A satellite receiver with a compass stands on a thin mast above a small aircraft, and this part fixes the mast to the deck. Datum: the deck's top face, on the mast's axis.

The mast is a glued tube, 6 mm outside and 100 mm long. A 2 mm spring pin, 10 mm long, crosses it sideways to fix the compass's heading. The deck offers M3 threads at (±14, ±12.5). A panel socket with a 10 mm flange sits 20 mm ahead of the axis, so stay clear of it.

Receiver, tray and mast weigh about 30 g. A 3 g landing makes that 0.9 N, which may act sideways some 105 mm up. Nothing here may disturb the compass. We need 250 a year, for dry weather outdoors.

The load is slight, 0.9 × 105 = 95 N·mm, so direction matters more than strength: the mast must stand square and not turn. I mill the foot from 6061-T6, which is not magnetic.

A boss 10 mm across and 13 mm high holds the tube for 10 mm in a 6.1 mm bore, which leaves room for glue. A floor of 3 mm under the tube sets its height. The 2 mm cross hole is halfway up the joint and as long as the pin, since the boss is as wide as the pin is long.

The base is 3 mm thick: a 23 × 19 mm block with four legs, 6.4 mm wide, that reach out to the screws. Toward the socket the block ends at y 9.5, which leaves 5.5 mm to the flange. Four 2.5 mm eyes pierce the base beside the boss.

The part in build123d (millimetres):

```python
"""Mast foot."""

from build123d import *

M3_CLOSE = 3.2  # close clearance for an M3 screw
LEAD_IN = 0.3
MAST_D = 6
MAST_SEAT, GLUE_PLAY, MAST_PIN = 10, 0.1, 2  # a cross pin at each end clocks the compass
MAST_FOOT_W, MAST_FOOT_L, MAST_FOOT_T, MAST_BOSS_D, MAST_BOSS_H = 23, 19, 3, 10, 13
MAST_SCREW, MAST_LEG_W, MAST_EYE, MAST_EYE_D = (14, 12.5), 6.4, (8.5, 5), 2.5
BOTTOM = (Align.CENTER, Align.CENTER, Align.MIN)


def both_sides(points):
    return [(side * x, *rest) for x, *rest in points for side in (-1, 1)]


MAST_SCREWS = both_sides([(MAST_SCREW[0], way * MAST_SCREW[1]) for way in (-1, 1)])


def mast_foot_outline():
    with BuildSketch() as shape:
        Rectangle(MAST_FOOT_W, MAST_FOOT_L)
        for x, y in MAST_SCREWS[:2]:
            SlotCenterPoint((0, 0), (x, y), MAST_LEG_W)
        fillet(shape.vertices().filter_by(lambda v: abs(v.X) < MAST_FOOT_W / 2 + 0.01 and abs(v.Y) < MAST_FOOT_L / 2 + 0.01), 2.5)
    return shape.sketch


MAST_EYES = both_sides([(MAST_EYE[0], way * MAST_EYE[1]) for way in (-1, 1)])

with BuildPart() as foot:
    extrude(mast_foot_outline(), amount=MAST_FOOT_T)
    Cylinder(MAST_BOSS_D / 2, MAST_BOSS_H, align=BOTTOM)
    with Locations((0, 0, MAST_BOSS_H)):
        Hole((MAST_D + GLUE_PLAY) / 2, MAST_SEAT)
    chamfer(foot.faces().sort_by(Axis.Z)[-1].edges(), LEAD_IN)
    with Locations(Plane.YZ), Locations((0, MAST_BOSS_H - MAST_SEAT / 2)):
        Hole(MAST_PIN / 2)
    with Locations(*MAST_SCREWS):
        Hole(M3_CLOSE / 2)
    with Locations(*MAST_EYES):
        Hole(MAST_EYE_D / 2)

result = foot.part
```
